- A small energy chain runs inside a bridge. Its moving end needs a holder on the slide's cable conduit.
- The conduit is a stainless tube of 20 mm outside diameter. Its axis is the datum, and the holder stands square to it.
- The conduit moves along a slot 26 mm wide, centred on that axis. The holder travels in the same slot.
- The chain's end bracket has two M3 threads, 4 mm deep, 74 and 86 mm from the axis along the slot and 7 mm to one side of its centre line. The bracket ends at 92 mm.
- Chain and lines weigh less than 1 kg and in a crash stop at about 45 m/s², along the slot. Their middle lies 15 mm off the holder's face that carries the bracket, and 20.5 mm from the centre line, on the threads' side.
- 80 a year.

The pull is at most about 1 kg x 45 m/s² = 45 N. It runs parallel to the part, but 16 mm from the middle of the sheet's thickness and 20.5 mm from the centre line, so it also bends the strip. In a section of 22 x 2 mm that makes 45 x 16 / 14.7 = 49 MPa and 45 x 20.5 / 161 = 6 MPa, and with 1 MPa of plain tension 56 MPa in all. Stainless steel 304 yields at about 200 MPa, so a flat strip of sheet is enough. I use 2 mm stainless steel 304, which welds to the stainless tube without plating afterwards. It is laser cut, tumbled and TIG welded.

The strip is 22 mm wide and leaves 2 mm on each side in the 26 mm slot. Its inner end has a round cut-out of 20 mm that sits against the tube. This sets the strip's place for welding and gives the seam a long arc. The outer end is at 92 mm, level with the chain's bracket.

Two 3.4 mm holes lie 7 mm off the centre line, to match the bracket's threads, and keep 2.3 mm of metal to the edge. With 2 mm of sheet, an M3 x 6 screw uses all 4 mm of thread.

The part in CadQuery (millimetres):

```python
"""Conduit tab."""

import cadquery as cq

CABLE_SLOT = (90, 116)
LOOP_R = 53
LOOP_END_L = 24
EAR_Y = 13.5
EAR_PITCH = 12
LOOP_Z = (123.5 - 2 * LOOP_R, 123.5)
CONDUIT_D = 20
TAB_REACH, TAB_W, TAB_T = 80, 22, 2  # the tab that holds the moving end of the bridge's chain
TAB_HOLES = [(TAB_REACH + s * EAR_PITCH / 2, LOOP_Z[1] - EAR_Y - sum(CABLE_SLOT) / 2) for s in (-1, 1)]
CLEAR = {3: 3.4, 4: 4.5, 5: 5.5, 6: 6.6, 8: 9}

x0, x1 = CONDUIT_D / 4, TAB_REACH + LOOP_END_L / 2

tab = (
    cq.Workplane("XY")
    .moveTo((x0 + x1) / 2, 0)
    .rect(x1 - x0, TAB_W)
    .pushPoints(TAB_HOLES)
    .circle(CLEAR[3] / 2)
    .extrude(TAB_T)
    .cut(cq.Workplane("XY").circle(CONDUIT_D / 2).extrude(TAB_T))
)

result = tab
```
